The suction strainer of an orchard sprayer needs a support that puts its fixing holes 304 mm above a 3 mm steel deck. The strainer has two M6 threads, 14 mm deep and 26 mm apart across the machine, in a flat face at its rear; its body, 82 mm across, ends 1 mm short of that face's plane. The deck stops 3 mm inboard of the point midway between the threads, so the support can only stand further in. Under the deck's outer 28 mm lies a 4 mm flange of the frame's side plate. People grab the strainer when they climb or clean: allow 200 N along the machine at the height of the threads. It gets splashed with spray chemicals, and 400 a year are wanted.

A hand's pull on a tall post is the load that counts: 200 N × 304 mm = 61 N m at the deck. The post is a flat plate that stands across this pull, so its thickness does the work. A gusset stiffens its lowest 80 mm. Just above that, at 52 mm wide and 8 mm thick, the stress is 200 × 224 / (52 × 8²/6) = 81 MPa. A 5 mm plate would see 207 MPa, too close to the yield at 235 for a pull that comes with a jerk.

The deck alone is too weak under the post. It bends on both sides of the foot, with half the moment on each. Even if the flange under the foot's outer 23 mm shares the load fully, it sees 30,400 × 2 / ((52 × 3³ + 23 × 4³)/12) = 250 MPa, and S235 yields at 235. So a gusset stands behind the post: 5 mm plate, 60 mm along the deck and 80 mm up the post, welded to both, flush with the foot's outer edge. There the frame's side plate is only 12 mm away to carry the moment.

Post and gusset together stand on 68 mm of deck. One half presses and the other pulls, 45 mm apart, with 61,000 / 45 = 1,360 N. Where it presses, the flange alone would see 1,360 × 12 / (34 × 4²/6) = 180 MPa. Where it pulls, the deck sees 1,360 × 7.5 / (34 × 3²/6) = 200 MPa on the 7.5 mm to the weld at its edge. Both stay below yield; a gusset 40 mm long would double them. The frame's designer is asked to run the weld at the deck's edge unbroken for these 68 mm.

Both plates are cut by laser from S235, welded together and to the deck, and powder coated. One flat outline also solves the offset: the lowest 80 mm lean inward by 34 mm, at constant width, so the whole foot lands on the deck, 5 mm inside its edge. Above that the post is upright and centred on the strainer.

Two 6.6 mm holes take the M6 screws from behind. The front face stays flat, because the strainer's body passes it by only 1 mm.

CAD program (FreeCAD, mm):

```python
"""Filter post.

x runs rearward, y outward from the machine's middle, z up from the floor; the deck's top lies at z = 303.
"""

import FreeCAD as App
import Part
from FreeCAD import Vector

CLEAR = {3: 3.4, 4: 4.5, 5: 5.5, 6: 6.6, 8: 9, 10: 11, 12: 13.5, 20: 21}  # clearance holes, ISO 273
DECK_T = 3
CHASSIS_TOP = 300
DECK_Z = CHASSIS_TOP + DECK_T
FILTER_AT, FILTER_POST_X, POST_T, FILTER_BOLTS = Vector(478, 165, 607), 520, 8, (-13, 13)
GUSSET_L, GUSSET_H, GUSSET_T, GUSSET_NOSE = 60, 80, 5, 8  # along the deck, up the post, thickness, and its blunt ends for the weld


def prism(points, direction):
    """Extrudes a flat outline through corner points."""
    return Part.Face(Part.makePolygon(points + points[:1])).extrude(direction)


def round_corners(shape, height, radius):
    """Rounds the edges that run along x at a height."""
    edges = [e for e in shape.Edges if e.BoundBox.XLength > 1 and abs(e.CenterOfMass.z - height) < 0.01]
    return shape.makeFillet(radius, edges)


y, z = FILTER_AT.y, FILTER_AT.z
post = prism([Vector(FILTER_POST_X, *p) for p in [
    (y - 60, DECK_Z), (y - 8, DECK_Z), (y + 26, DECK_Z + 80), (y + 26, z + 18), (y - 26, z + 18),
    (y - 26, DECK_Z + 80)]], Vector(POST_T, 0, 0))
post = round_corners(post, DECK_Z + 80, 20)
post = round_corners(post, z + 18, 8)

back = FILTER_POST_X + POST_T
gusset = prism([Vector(px, y - 8 - GUSSET_T, pz) for px, pz in [
    (back, DECK_Z), (back + GUSSET_L, DECK_Z), (back + GUSSET_L, DECK_Z + GUSSET_NOSE), (back + GUSSET_NOSE, DECK_Z + GUSSET_H),
    (back, DECK_Z + GUSSET_H)]], Vector(0, GUSSET_T, 0))  # the gusset, flush with the foot's outer edge
post = post.fuse(gusset).removeSplitter()

for d in FILTER_BOLTS:
    post = post.cut(Part.makeCylinder(CLEAR[6] / 2, POST_T + 2, Vector(FILTER_POST_X - 1, y + d, z), Vector(1, 0, 0)))

result = post
Part.show(result)
```
